A driver board sits in the end of a robot's shoulder. It needs a cover that a technician can take off without tools for screws, and that completes the shoulder's crowned face. Datum: centre of the cover's seat; outward is positive.

- Recess in the shoulder: 136 mm across, floor at 0.
- Hole in that floor: 122 mm, with a lip 2 mm thick and an undercut 2 mm deep behind it.
- The crown of the shoulder to be continued: 22 mm high in the middle, 18 mm at the top of the rim, 21 mm at its bottom, 10 mm at its left and right.
- Board: 84 mm across, outer face at -6; its plugs stand out to +3.
- Cables, to be left free: they come up past the board's lower edge on both sides, 47 to 58° from straight down and within 50 mm of the middle.

Light knocks, dust and splashes. Painted to match the shoulder. 150 a year.

A crowned shell with snap hooks would need a mould with moving cores, and 150 a year don't pay for it. Sintered PA12 needs no tool, and is tough enough for hooks that are bent at each service.

The cover is 135.4 mm across, which leaves an even gap of 0.3 mm in the recess. Its outer face follows the shoulder's crown, and the wall is 2.5 mm, so the plugs have ample room below it.

A collar 1.4 mm thick enters the hole with 0.3 mm of play and reaches 7 mm behind the seat. Four barbs, each 12 mm wide, stand 0.7 mm past the hole's edge and catch behind the lip. Their backs slope, so they let go when the cover is levered out. The cover lies flush in the recess, and no blade goes into a gap of 0.3 mm, so its edge has a notch at the bottom, 10 mm wide, 4 mm in from the rim and 6 mm down from the outer face. A flat blade reaches through it under the crown, which stands 3 mm past the collar there, and levers on the recess's edge. The collar behind the notch is whole: it stops the blade short of board and cables, and leaves splashes only its play of 0.3 mm. What gets into the hollow between rim and collar runs out again by the notch. The collar has two gaps 26 mm wide in its lower half, and the barbs stand clear of them. The cables pass 9 mm inside the collar and would clear it without the gaps, which only give them room to stray.

The part in CadQuery (millimetres):

```python
"""Shoulder cover. The round cover on the shoulder's crowned face; its collar snaps behind the lip.
The seat's centre lies at (0, -80, 0); outward is -y, and z points up."""

import math
import cadquery as cq

CABLE_WAY = (55, 26)
COVER_WALL = 2.5
SEAM = 0.3
COLLAR = (0.3, 1.7, 5)  # a cover's collar: its two faces inside the opening, and its length past the catch
LIP = 2
BARB = 0.7
NOTCH = (10, 4, 15)  # for a flat blade, at the bottom of the cover's edge: its width, its reach in from the rim, and its floor above the seat
ROWS = ((-156, -77, 77, 0, 77, 2, 2), (-144, -77, 77, 0, 77, 2, 2), (-132, -84, 83, 0, 82, 2.1, 2), (-118, -93, 86, 0, 87, 2.4, 2),
        (-90, -99, 88, 0, 95, 2.8, 2), (-50, -102, 90, 0, 100, 3, 2), (20, -102, 90, 0, 100, 3, 2), (84, -96, 90, 0, 100, 3, 2))
COVER = 68
SEAT = -80


def polar(r, angle):
    return r * math.cos(math.radians(angle)), r * math.sin(math.radians(angle))


def circle_of(d, count, start=0.0):
    return [polar(d / 2, start + 360 * k / count) for k in range(count)]


def barb(r, catch, angle, wide=12):
    """A barb on a cover's collar, under the catch of an opening of radius r; its back slopes, so that the cover can be prised off."""
    arc = math.degrees(wide / r)
    return (
        cq.Workplane(cq.Plane((0, SEAT, 0), (1, 0, 0), (0, 0, -1)))
        .polyline([(r - 1, catch + 0.9), (r + BARB, catch - 0.1 - BARB), (r + BARB, catch - 1.4), (r - 0.5, catch - 4.5), (r - 1, catch - 4.5)])
        .close()
        .revolve(arc, (0, 0), (0, 1))
        .rotate((0, 0, 0), (0, -1, 0), angle - arc / 2)
    )


def eased(rows, count):
    """Rows at even steps, on curves that pass through the given ones and never overshoot them."""
    steps = [math.hypot(b[0] - a[0], max(abs(v - u) for u, v in zip(a[1:3] + a[4:5], b[1:3] + b[4:5]))) for a, b in zip(rows, rows[1:])]
    rates = [[(v - u) / h for u, v in zip(a, b)] for a, b, h in zip(rows, rows[1:], steps)]
    slopes = [rates[0], *([2 * p * q / (p + q) if p * q > 0 else 0 for p, q in zip(a, b)] for a, b in zip(rates, rates[1:])), rates[-1]]
    out = []
    for i in range(count):
        s, k = i * sum(steps) / (count - 1), 0
        while k < len(steps) - 1 and s > steps[k]:
            s, k = s - steps[k], k + 1
        t, h = s / steps[k], steps[k]
        out.append([(1 + 2 * t) * (1 - t) ** 2 * a + t * (1 - t) ** 2 * h * p + t * t * (3 - 2 * t) * b + t * t * (t - 1) * h * q
                    for a, b, p, q in zip(rows[k], rows[k + 1], slopes[k], slopes[k + 1])])
    return out


def section(z, y0, y1, mid, half, full0, full1):
    """The points of one row's outline."""
    points = []
    for c, s in circle_of(2, 24, -90):
        n, depth = (full1, y1 - mid) if s > 0 else (full0, mid - y0)
        r = (abs(c) ** n + abs(s) ** n) ** (-1 / n)
        points.append(cq.Vector(half * r * c, mid + depth * r * s, z))
    return points


def skin(rows, wall=0.0):
    """A smooth body through the rows; with a wall, the room inside it."""
    rings = [section(*row) for row in eased(rows, 20)]
    if wall:
        inner = []
        for k, points in enumerate(rings):
            low, high = rings[max(k - 1, 0)], rings[min(k + 1, len(rings) - 1)]
            normals = [(points[(i + 1) % len(points)] - points[i - 1]).cross(high[i] - low[i]).normalized() for i in range(len(points))]
            inner.append([p - cq.Vector(n.x, n.y, 0) * (wall / (1 - n.z ** 2)) for p, n in zip(points, normals)])
        rings = inner
    wires = [
        cq.Wire.assembleEdges([cq.Edge.makeSpline(points, periodic=True, parameters=list(range(len(points) + 1)))])
        for points in rings
    ]
    return cq.Workplane(obj=cq.Solid.makeLoft(wires))


outward = cq.Plane((0, SEAT, 0), (1, 0, 0), (0, -1, 0))
head_opening = COVER - 7

# A round collar that hangs into the opening, and snaps behind its edge
collar = (
    cq.Workplane(outward)
    .workplane(offset=-LIP - COLLAR[2])
    .circle(head_opening - COLLAR[0])
    .circle(head_opening - COLLAR[1])
    .extrude(40 + LIP + COLLAR[2])
)
for angle in (0, 90, 180, 270):
    collar = collar.union(barb(head_opening, -LIP, angle))
for side in (-1, 1):  # ways for the cables
    way = (
        cq.Workplane(outward)
        .center(0, -COVER / 2)
        .rect(CABLE_WAY[1], COVER)
        .extrude(-20)
        .rotate((0, 0, 0), (0, 1, 0), side * CABLE_WAY[0])
    )
    collar = collar.cut(way)

hollow = (
    skin(ROWS, COVER_WALL)
    .intersect(cq.Workplane(outward).workplane(offset=-1).circle(COVER - 3).extrude(51))
    .cut(collar)
)

# opens the hollow under the crown, and clears the collar
notch = (
    cq.Workplane(outward)
    .workplane(offset=NOTCH[2])
    .center(0, (SEAM + NOTCH[1]) / 2 - COVER)
    .rect(NOTCH[0], SEAM + NOTCH[1])
    .extrude(50 - NOTCH[2])
)

cover = (
    cq.Workplane(outward)
    .circle(COVER - SEAM)
    .extrude(50)
    .union(collar)
    .intersect(skin(ROWS))
    .cut(hollow)
    .cut(notch)
)

result = cover
```
